This is the front ring of a robot's small joint drive. It holds the output bearing, keeps dust out and centres the drive in the limb.

- Datum: the limb's mounting face; plus is toward the output.
- Limb: bore 68, 7 deep.
- Bearing outer ring: 66 diameter, from -1 to -9.
- Ring gear: spigot 65.96, from -9 to -10; behind it a flange of 82 diameter.
- Output flange: 55 diameter, turning. A lip seal 55 x 61 x 2.5 runs on it. The driven link begins at +8.
- Eight M3 screws pass from the limb's side into the housing, on a 76 circle at 0, 60 ... 300 and at 90 and 270 degrees. The first six clamp the limb too. The two at 90 and 270 only close the drive: their heads bear on this part's face at 0, in holes through the limb.
- Worst loads: 7 kN across the bearing with 165 N m of tipping, an estimate for a hard landing; and 75 N m of torque from ring gear to limb.
- Dry, dusty tracks. 1,500 a year.

Every working surface is round about one axis, so this is a lathe part in 6061 with eight drilled holes, anodised black.

One 66 bore takes both the bearing and the ring gear's spigot, which puts them in line without a second seat. It ends at a lip that narrows to 61. The lip holds the bearing from the front, and its bore takes the seal. Tipping presses on it with 4 x 165,000 / (π x 63.5²) = 52 N per mm of rim, which is little for a lip 4 mm thick. The cross load gives 7,000 / (66 x 8) = 13 MPa in the seat.

Outside, a pilot of 67.96 stands 3 mm into the limb's bore. The body is 82 across and 10 thick, with flat faces, because the torque crosses it by friction. At a coefficient of 0.15, 75 N m needs 13 kN of clamping, or 2.2 kN from each of six screws. An M3 screw of class 8.8 gives about that, with nothing to spare, so the six must be of class 12.9, which gives about 3.5 kN.

The model, in build123d:

```python
"""Small cap."""

import math
from dataclasses import dataclass
from build123d import *

PLAY = 0.04  # a pilot is this much under its H7 bore
PIN_SLIP = 0.03  # where a link slides onto two or more of a drive's dowels, its holes are reamed so much over
LEAD = 0.4  # lead-in chamfer
CLEARANCE = {2.5: 2.9, 3: 3.4, 4: 4.5, 5: 5.5, 6: 6.6}  # ISO 273 medium
COUNTERBORE = {2.5: 5, 3: 6, 4: 7.5, 5: 9, 6: 11}


def polar(radius, angle, centre=(0, 0)):
    return centre[0] + radius * math.cos(math.radians(angle)), centre[1] + radius * math.sin(math.radians(angle))


def circle_of(diameter, count, start=0, centre=(0, 0)):
    return [polar(diameter / 2, start + k * 360 / count, centre) for k in range(count)]


def level(z, way=1):
    """The plane at height z, looking up or down; points on it keep their x, and looking down their y turns over."""
    return Plane((0, 0, z), x_dir=(1, 0, 0), z_dir=(0, 0, way))


def both(spots):
    """Spots and their mirror images about the first coordinate."""
    return [(way * spot[0], *spot[1:]) for spot in spots for way in (1, -1)]


def chamfered(corners):
    """A lathe outline of (diameter, z) or (diameter, z, chamfer) corners, as (radius, z) points."""
    points, plain = [], [Vector(c[0] / 2, c[1]) for c in corners]
    for k, corner in enumerate(corners):
        here, ends = plain[k], (plain[k - 1], plain[(k + 1) % len(plain)])
        points += [here + (end - here).normalized() * corner[2] for end in ends] if len(corner) > 2 else [here]
    return [(p.X, p.Y) for p in points]


def turned(corners, plane=Plane.XY, mode=Mode.ADD):
    """Revolves a lathe outline about the plane's normal."""
    with BuildSketch(Plane(plane.origin, x_dir=plane.x_dir, z_dir=-plane.y_dir)) as outline:
        with BuildLine():
            Polyline(*chamfered(corners), close=True)
        make_face()
    revolve(outline.sketch, Axis(plane.origin, plane.z_dir), mode=mode)


def holes(plane, spots, steps, point=False):
    """Holes into the face that plane lies on; steps are (diameter, depth), and point leaves a drill's tip."""
    if not spots:
        return
    corners, top = [(0, 0)], 0
    for diameter, depth in steps:
        corners, top = corners + [(diameter, -top), (diameter, -depth)], depth
    with BuildPart(mode=Mode.PRIVATE) as drill:
        turned(corners + [(0, -top - point * steps[-1][0] / 2 * math.tan(math.radians(20)))])
    add([plane.location * Pos(*spot) * drill.part for spot in spots], mode=Mode.SUBTRACT)


def cleared(plane, spots, size, depth, sunk=0):
    """Clearance holes, with a counterbore for the head where sunk is given."""
    holes(plane, spots, [(COUNTERBORE[size], sunk)] * bool(sunk) + [(CLEARANCE[size], depth)])


RING_TEETH, PLANETS = 84, 3
COLLAR = 1.5  # of the carrier, behind the output bearing
RUNNING_GAP = 0.5  # between faces that pass each other
END_PLAY, SHIM = 0.3, 0.2  # at each face of a planet, and the hardened shims behind the planets
SHIELD = 1.5  # thickness of the end shield's flange
CASE_DOWEL = (4, 28, 5)  # carries a large drive's torque from its ring gear into the link: diameter, length, and how far it stands out
BOARD = 1.6  # FR4
BOARD_ROOM = 3.4  # for the board's parts
COVER_WALL = 2
MOUNT_SCREWS, OUTPUT_SCREWS = 6, 6
OWN_SCREW_ANGLE = 90  # the two screws that close the drive, whose heads clock it in its link


@dataclass(frozen=True)
class Stage:
    sun: int
    planet: int

    ratio = property(lambda s: 1 + RING_TEETH / s.sun)
    centres = property(lambda s: (RING_TEETH - s.planet) / 2)  # in modules
    shift = property(lambda s: s.centres - (s.sun + s.planet) / 2)  # of the sun


FIRST, OUTPUT = Stage(18, 33), Stage(27, 28)


@dataclass(frozen=True)
class Connector:
    name: str
    socket: tuple  # along the lead, across, high
    plug: tuple
    pins: tuple  # x, y, hole: plus, minus and two signals


XT30 = Connector("Drive", (6, 14, 6), (14, 16, 8), ((0, -4.5, 1.9), (0, 0.5, 1.9), (-1, 4.8, 0.9), (1, 4.8, 0.9)))  # XT30 (2+2), poles 5 apart


@dataclass(frozen=True)
class Drive:
    name: str
    family: str
    gears: str  # whose output stage and output bearing it has
    outside: float
    bolts: float  # bolt circle at both ends of the housing
    screw: float
    pilot: float
    cap: tuple  # z of the pilot's top and of the cap's back
    bearing: tuple  # crossed-roller bearing: bore, outside, width
    bearing_front: float
    flange: tuple  # output flange: diameter, height of its face
    output: tuple  # output face: pilot, bolt circle, screw, dowel
    dowels: tuple  # in that face: length, how far they stand out, angles
    case_dowels: int
    module: float
    ring: tuple  # ring gear: outside of the rim, thickness of the flange
    cage: tuple  # needle cage of an output planet: bore, outside, and its width, which is the teeth's
    pin: tuple  # its pin: shank, the shank's length, bore
    first_cage: tuple
    first: tuple  # first stage: width of the teeth, thickness of the carrier, length of the pins
    planet_holes: tuple  # lighten the first planets: circle, diameter, count
    rotor_bearing: tuple  # bore, outside, width
    bearing_span: float  # from the first rotor bearing to the second
    web: float  # of the rotor hub
    sun_bore: float  # of the output sun
    tube: float
    motor: tuple  # stator outside, air gap diameter, rotor bore, height of the end windings
    stack: float
    slots: int
    cover_screws: int
    connector: Connector
    socket_radius: float
    torque: tuple  # of the motor, rated and peak
    cable: float

    bearing_back = property(lambda d: d.bearing_front - d.bearing[2])
    carrier_back = property(lambda d: d.bearing_back - COLLAR)
    housing_front = property(lambda d: d.cap[1] - d.ring[1])
    planet_front = property(lambda d: d.carrier_back - END_PLAY)
    first_carrier_front = property(lambda d: d.planet_front - d.cage[2] - 2 * END_PLAY)
    first_front = property(lambda d: d.first_carrier_front - d.first[1] - END_PLAY)
    shield_front = property(lambda d: d.first_front - d.first[0] - END_PLAY)
    ring_back = property(lambda d: d.shield_front + 0.1)
    shield_floor = property(lambda d: d.first_front - d.first_cage[2] - END_PLAY - SHIM)
    boss_back = property(lambda d: d.shield_floor - d.bearing_span - d.rotor_bearing[2])
    stack_front = property(lambda d: d.shield_front - SHIELD - RUNNING_GAP - d.motor[3])
    stack_back = property(lambda d: d.stack_front - d.stack)
    board_front = property(lambda d: d.stack_back - d.motor[3] - 1)
    board_back = property(lambda d: d.board_front - BOARD)
    housing_back = property(lambda d: d.board_back - BOARD_ROOM + COVER_WALL)
    rim_back = property(lambda d: d.housing_back - COVER_WALL)
    back = property(lambda d: d.rim_back - COVER_WALL)
    board = property(lambda d: d.motor[0] + 2)
    board_bore = property(lambda d: d.tube + 2)
    mount_spots = property(lambda d: circle_of(d.bolts, MOUNT_SCREWS))
    own_spots = property(lambda d: circle_of(d.bolts, 2, OWN_SCREW_ANGLE))
    case_dowel_spots = property(lambda d: [polar(d.bolts / 2, angle) for angle in (30, 210, 150, 330)[:d.case_dowels]])
    cover_spots = property(lambda d: circle_of(d.bolts, d.cover_screws, 180 / d.cover_screws))
    output_spots = property(lambda d: circle_of(d.output[1], OUTPUT_SCREWS, 30))
    dowel_spots = property(lambda d: [polar(d.output[1] / 2, angle) for angle in d.dowels[2]])
    dowel_hole = property(lambda d: d.output[3] + PIN_SLIP * (len(d.dowel_spots) > 1))  # in the next link
    dowel_end = property(lambda d: d.flange[1] + d.dowels[1] - d.dowels[0])
    planet_spots = property(lambda d: circle_of(2 * d.module * OUTPUT.centres, PLANETS))
    first_spots = property(lambda d: circle_of(2 * d.module * FIRST.centres, PLANETS))
    lead_spots = property(lambda d: [polar(d.motor[1] / 2 + 3.5, 180 + 30 * k) for k in (-1, 0, 1)])
    sensor_spots = property(lambda d: both([(1.3, d.motor[1] / 2 + 3.5)]))  # as the board sees them


SHOULDER = Drive("Shoulder", "Small", "Small", outside=82, bolts=76, screw=3, pilot=68, cap=(3, -10), bearing=(50, 66, 8), bearing_front=-1, flange=(55, 8), output=(26, 40, 4, 5),
                 dowels=(16, 4, (180,)), case_dowels=0, module=0.6, ring=(56, 2), cage=(8, 11, 8), pin=(7, 9, 3), first_cage=(4, 7, 7), first=(3.5, 3, 10), planet_holes=(0, 0, 0),
                 rotor_bearing=(9, 17, 4), bearing_span=5, web=1.5, sun_bore=11, tube=6, motor=(68, 50, 42, 3.5), stack=18, slots=18,
                 cover_screws=6, connector=XT30, socket_radius=25, torque=(1.2, 3.7), cable=4)


def ring_spigot(d):
    """Centres the ring gear in the cap."""
    return max(d.bearing[1], d.ring[0])


def cap_outline(d):
    (top, back), seat, seal, step = d.cap, d.bearing[1], d.flange[0] + 6, d.bearing_back + 0.2
    mouth = [(ring_spigot(d), back, LEAD)] + [(ring_spigot(d), step), (seat, step, 0.3)] * (ring_spigot(d) > seat)
    return [(seal, top, LEAD), (d.pilot - PLAY, top, LEAD), (d.pilot - PLAY, 0), (d.outside, 0, LEAD), (d.outside, back, LEAD), *mouth, (seat, d.bearing_front), (seal, d.bearing_front)]


d = SHOULDER

with BuildPart() as part:
    turned(cap_outline(d))
    cleared(level(0), d.mount_spots + d.own_spots, d.screw, -d.cap[1])
    holes(level(0), d.case_dowel_spots, [(CASE_DOWEL[0], -d.cap[1])])

result = part.part
```
